A camera drone stands on its flight battery. It needs a foot under the battery that steadies it on rough ground. Datum: the battery's centre, X forward.

- Battery: 150 x 49 mm underneath, on a rubber pad 126 x 38 mm.
- Two 25 mm straps at x = 31 and x = -44 wrap battery and foot together; one 2 mm layer passes beneath.
- Aircraft: 4.6 kg. Its centre of mass is up to 21 mm forward and about 140 mm above the ground.
- It must not topple on a 10 degree slope in any direction.
- It comes off at each battery change and should pack flat.
- Room: 160 x 220 mm.
- 200 a year.

Nose-down is the hard direction. With the front edge 73.5 mm ahead, the aircraft topples at a pitch of atan((73.5 - 21) / 140) = 21 degrees. It first rocks forward on the 2 mm strap by atan(2 / 30) = 4 degrees, so the slope may reach about 17. Sideways, legs reaching 99 mm give far more.

One flat H does this: a 48 mm wide body under the battery and a cross-bar at each end, 147 x 198 mm overall. It is routed from 4 mm phenolic laminate and needs no fixings, since the battery straps hold it. Three windows lighten the body.

The bars are 7 to 8 mm wide and join the body with 14 mm radii. If two tips alone carry the aircraft, each takes 22.6 N at 61 mm from the radius: 1,380 / 20.8 = 66 MPa. That is close to the sheet's limit of about 100, so a hard landing on a ridge can snap a leg. I accept this on a cheap, quickly changed piece.

The part in CadQuery (millimetres):

```python
"""Landing plate."""

import cadquery as cq

PLATE_T = 4
LANDING_HALF, LEG_X, LEG_W, LEG_REACH = 24, 70, 7, 99


def both_sides(left):
    """The left side's corners, nose to tail, and their mirror image."""
    return left + [(x, -y) for x, y in reversed(left)]


def both_ends(front):
    return front + [(-x, y) for x, y in reversed(front)]


leg = [(LEG_X + LEG_W / 2, LEG_REACH), (LEG_X - LEG_W / 2, LEG_REACH), (LEG_X - LEG_W / 2 - 1, LANDING_HALF)]
plate = (
    cq.Workplane("XY")
    .polyline(both_sides(both_ends(leg)))
    .close()
    .extrude(PLATE_T)
    .edges("|Z except (>Y or <Y)")
    .fillet(14)
    .edges("|Z and (>Y or <Y)")
    .fillet(3.4)
)

# lightening
windows = cq.Workplane("XY").rarray(42, 1, 3, 1).rect(30, 20).extrude(PLATE_T).edges("|Z").fillet(6)

result = plate.cut(windows)
```
